Lower hull of an outdoor patrol robot; 150 a year. It gets wet and drains. Datum: centreline at ground; x left, y rearward, z up, mm.

- Upper body: M6 at x±199, y−350/−190/190/345, seat z310.
- Between inner walls 366 apart: arm pivots on 10 mm shoulders, y−118.2/110.2, z175.5; shock absorbers on 8 mm shoulders, y−147.8/139.8, z285.1. Each 1 kN.
- 56 mm bearing housings cross the walls at y−304/296, z136, moving 22 up, 8 down, up to 4 either way lengthwise.
- Tyres: inner faces x±208, tops z294.
- Battery, 160×134, leaves rightward: centre y−4, underside z99. Rails: M5, x−151/109, y−78/70. Plug: M4, (152,30), (172,−38). Side brackets: M6, y−96/88, z110/225.
- Front motor screws, driver access (y,z): (−146,170), (−188,197), (−215,155), (−173,128).
- Hatches 350×228, y−238/230: M6 at x0/±150, 104 either side.
- Welded end panels (y,z): (−356,93), (−377,118), (−351,118), (−384,197), (−384,256), (−364,256), (−364,310); (400,93), (436,150), (436,310).

The suspension's holes must line up from wall to wall, so floor, both walls and the top flanges come from one laser-cut blank with four bends. There is no weld between a wall and the floor to pull them out of line. I use 2 mm S235, because the end panels are welded on. At a shock absorber, 1,000 N on an 8 mm shoulder in a 2 mm wall gives 1,000 / 16 = 63 MPa, which the sheet bears. Those holes are reamed, since they take the load in shear.

The 25 mm flanges turn outward above the tyres and carry the upper body's screws. The bearing housings get openings 68 × 90 mm, set 6.5 mm above the axle because most of the travel is upward. The battery's opening is 166 × 138 mm and is cut in the right wall only. The hatch openings are 330 × 188 mm, which leaves a rim for the nuts. Powder coating follows welding, with the reamed holes and those for the clinch nuts plugged: a coat of 0.06 mm a side would make them 0.12 mm smaller, and keep the shoulder screws and the nuts out.

The part in FreeCAD (millimetres):

```python
"""Tub."""

import math
import FreeCAD as App
import Part
from FreeCAD import Vector

WHEEL_R = 136
FRONT_Y, REAR_Y = -304, 296
ARM_L = 190
ARM_RISE = 12
SHOCK_PIN = (58, 52)
SHOCK_L = 140
SHOCK_LEAN = 26
CHAIN_CENTRES = 125.1
CHAIN_SLOT = (-0.5, 2.5)
SHOULDERS = {6: (8, 11, 13, 5.5), 8: (10, 13, 16, 7)}
ACCESS_HOLE = 11
MOTOR_BOLT_R = 35
HOUSING_D = 56
STEEL, BEND_R = 2, 2
TUB_X, TUB_Z, TUB_FLANGE = 185, (87, 310), 25
BEAM_X, BEAM_Y, BEAM_Z = 148, (-430, -385.4), (197, 256)
NECK_Y = (-400, -366)
SILL_X, SILL_Y, SILL_Z = 165, -377, 118
FLOOR_Y = (-356, 400)
STERN_Y, STERN_KNEE = 436, 150
PAN_BOLTS = [(side * 199, y) for side in (1, -1) for y in (-350, -190, 190, 345)]
BATTERY = (328, 160, 134)
BATTERY_Y = -4
BATTERY_RAIL = (312, 10)
RAIL_SCREW = (130, 74)
DOOR_SCREW_Y = 92
DOOR_SCREW_Z = (110, 225)
BATTERY_PLUG_X = 162
HATCH_OPENING = (330, 188)
HATCH_PITCH = 234
HATCH_SCREW = (150, 104)
SEAM = 2
SIDE_X = 300
CLEARANCE = {1.6: 1.8, 2.5: 2.9, 3: 3.4, 4: 4.5, 5: 5.5, 6: 6.6, 8: 9}


def sin(degrees):
    return math.sin(math.radians(degrees))


def cos(degrees):
    return math.cos(math.radians(degrees))


def polar(r, degrees):
    return r * cos(degrees), r * sin(degrees)


def circle_of(r, count, start=0):
    return [polar(r, start + 360 * k / count) for k in range(count)]


def corners(x, y):
    return [(x, y), (-x, y), (-x, -y), (x, -y)]


def outline(points, radii):
    """A flat face through the points, each corner rounded to its radius."""
    arcs = []
    for before, p, after, r in zip([points[-1], *points], points, [*points[1:], points[0]], radii):
        a, b = (before - p).normalize(), (after - p).normalize()
        half = a.getAngle(b) / 2
        reach = r / math.tan(half)
        middle = p + (a + b).normalize() * (r / math.sin(half) - r)
        arcs.append((p + a * reach, middle, p + b * reach))
    edges = []
    for arc, following, r in zip(arcs, [*arcs[1:], arcs[0]], radii):
        if r:
            edges.append(Part.Arc(*arc).toShape())
        edges.append(Part.LineSegment(arc[2], following[0]).toShape())
    return Part.Face(Part.Wire(edges))


def pad(centre, u, v, corner, depth):
    """A rounded rectangle that reaches u and v from its centre, extruded by depth."""
    points = [centre + u + v, centre - u + v, centre - u - v, centre + u - v]
    return outline(points, [corner] * 4).extrude(depth)


def folded(points, y, t=STEEL, r=BEND_R):
    """The section of bent sheet that lies to the left of a line through the points, drawn in x and z."""
    line = [Vector(px, y, pz) for px, pz in points]
    ways = [(b - a).normalize() for a, b in zip(line, line[1:])]
    normals = [Vector(-w.z, 0, w.x) for w in ways]
    far = [p + (n + m) * (t / (1 + n.dot(m))) for p, n, m in zip(line, [normals[0], *normals], [*normals, normals[-1]])]
    lefts = [a.x * b.z - a.z * b.x > 0 for a, b in zip(ways, ways[1:])]
    line_radii = [0, *[r + t if left else r for left in lefts], 0]
    far_radii = [0, *[r if left else r + t for left in lefts], 0]
    return outline(line + far[::-1], line_radii + far_radii[::-1])


def holes(points, d, z):
    """Drills through a level sheet whose underside is at z."""
    return [Part.makeCylinder(d / 2, STEEL + 2, Vector(x, y, z - 1)) for x, y in points]


def wall_holes(points, d):
    """Drills through both side walls, at points in y and z."""
    return [Part.makeCylinder(d / 2, 2 * TUB_X + 2, Vector(-TUB_X - 1, y, z), Vector(1, 0, 0)) for y, z in points]


EDGE_X = SIDE_X - SEAM
AXLES = {"front": (FRONT_Y, 1), "rear": (REAR_Y, -1)}  # y of the axle and the way its arms run
SHOCK_TOP = (SHOCK_PIN[0] + SHOCK_L * cos(SHOCK_LEAN), SHOCK_PIN[1] + SHOCK_L * sin(SHOCK_LEAN))
FLOOR_Z = TUB_Z[0] + STEEL
FACET_Y = SILL_Y + (TUB_X - SILL_X) * (BEAM_Y[1] - BEAM_Y[0]) / (TUB_X - BEAM_X)
HATCH_Y = [BATTERY_Y + k * HATCH_PITCH for k in (-1, 1)]  # under the drives and the rear arms
HATCH_SCREWS = [(k * HATCH_SCREW[0], side * HATCH_SCREW[1]) for k in (-1, 0, 1) for side in (1, -1)]
HATCH_NUTS = [(x, y + middle) for middle in HATCH_Y for x, y in HATCH_SCREWS]
BATTERY_X, BATTERY_Z = BATTERY[0] / 2 - TUB_X, FLOOR_Z + BATTERY_RAIL[1]
BATTERY_PLUG = App.Placement(Vector(BATTERY_PLUG_X, BATTERY_Y, FLOOR_Z), App.Rotation(Vector(0, 0, 1), 90))
RAIL_SCREWS = [(BATTERY_X + x, BATTERY_Y + y) for x, y in corners(*RAIL_SCREW)]
DOOR_SCREWS = [(side * DOOR_SCREW_Y, z) for side in (1, -1) for z in DOOR_SCREW_Z]
MOTOR_BOLTS = circle_of(MOTOR_BOLT_R, 4)
MOTOR_SLOTS = [(CHAIN_CENTRES + sum(CHAIN_SLOT) / 2 + x, y) for x, y in MOTOR_BOLTS]


def on_side_wall(point):
    """The y and z of a point of the swing arms, at both axles."""
    u, v = point
    return [(y + way * (u * cos(ARM_RISE) - v * sin(ARM_RISE)), WHEEL_R + u * sin(ARM_RISE) + v * cos(ARM_RISE))
            for y, way in AXLES.values()]


UNITS = {"Servo driver": (76, 120, 36), "Contactor": (70, 40, 52), "Main fuse": (84, 26, 28), "Converter 24 V": (74, 74, 32), "Converter 12 V": (74, 74, 32), "Router": (96, 70, 30), "Computer": (130, 120, 50),
         "Battery plug": (84, 36, 60), "Branch fuse": (70, 26, 28), "Driver fuse": (70, 26, 28), "Precharge relay": (60, 36, 30), "Depth camera": (90, 26, 38)}


def unit_feet(size, at=(0, 0)):
    """Boxes over 100 long stand on four screws, the others on two."""
    return [(at[0] + x, at[1] + y) for x, y in corners(size[0] / 2 - 8, size[1] / 2 - 8)[::1 if max(size) > 100 else 2]]


low, top = TUB_Z[0], TUB_Z[1] - STEEL
section = folded([(-TUB_X - TUB_FLANGE, top), (-TUB_X, top), (-TUB_X, low), (TUB_X, low), (TUB_X, top), (TUB_X + TUB_FLANGE, top)], -450)
tub = section.extrude(Vector(0, 900, 0))
side = [(FLOOR_Y[0], low), (FLOOR_Y[0], low + 6), (SILL_Y, SILL_Z - 5), (SILL_Y, SILL_Z), (FACET_Y + 1.5, SILL_Z), (BEAM_Y[1] + 1.4, BEAM_Z[0]), (BEAM_Y[1] + 1.4, BEAM_Z[1]), (NECK_Y[1] + 1.6, BEAM_Z[1]),
        (NECK_Y[1] + 1.6, TUB_Z[1]), (STERN_Y, TUB_Z[1]), (STERN_Y, STERN_KNEE), (FLOOR_Y[1] + 4, low + 6), (FLOOR_Y[1], low + 6), (FLOOR_Y[1], low)]
profile = Part.makePolygon([Vector(-EDGE_X, y, z) for y, z in [*side, side[0]]])
tub = tub.common(Part.Face(profile).extrude(Vector(2 * EDGE_X, 0, 0)))

cuts = [pad(Vector(-TUB_X - 1, y, WHEEL_R + 6.5), Vector(0, (HOUSING_D + 12) / 2, 0), Vector(0, 0, (HOUSING_D + 34) / 2), 30, Vector(2 * TUB_X + 2, 0, 0))
        for y in (FRONT_Y, REAR_Y)]  # the wheels' travel
cuts += wall_holes(on_side_wall((ARM_L, 0)), SHOULDERS[8][0])  # reamed: shoulder screws carry the suspension's shear
cuts += wall_holes(on_side_wall(SHOCK_TOP), SHOULDERS[6][0])
cuts += wall_holes([on_side_wall(slot)[0] for slot in MOTOR_SLOTS], ACCESS_HOLE)  # a driver reaches the motors' screws here
cuts += wall_holes([(BATTERY_Y + y, z) for y, z in DOOR_SCREWS], 8.75)  # for M6 clinch nuts
cuts.append(pad(Vector(-TUB_X - 1, BATTERY_Y, BATTERY_Z + BATTERY[2] / 2), Vector(0, (BATTERY[1] + 6) / 2, 0), Vector(0, 0, (BATTERY[2] + 4) / 2), 4,
                Vector(STEEL + 2, 0, 0)))  # the battery's way out
cuts += holes(RAIL_SCREWS, CLEARANCE[5], low)
plug_feet = [BATTERY_PLUG.multVec(Vector(x, y, 0)) for x, y in unit_feet(UNITS["Battery plug"])]
cuts += holes([(p.x, p.y) for p in plug_feet], CLEARANCE[4], low)
cuts += holes(PAN_BOLTS, CLEARANCE[6], top)
cuts += [pad(Vector(0, y, low - 1), Vector(HATCH_OPENING[0] / 2, 0, 0), Vector(0, HATCH_OPENING[1] / 2, 0), 6, Vector(0, 0, STEEL + 2)) for y in HATCH_Y]
cuts += holes(HATCH_NUTS, 8.75, low)  # for M6 clinch nuts

result = tub.cut(cuts).removeSplitter()
Part.show(result)
```
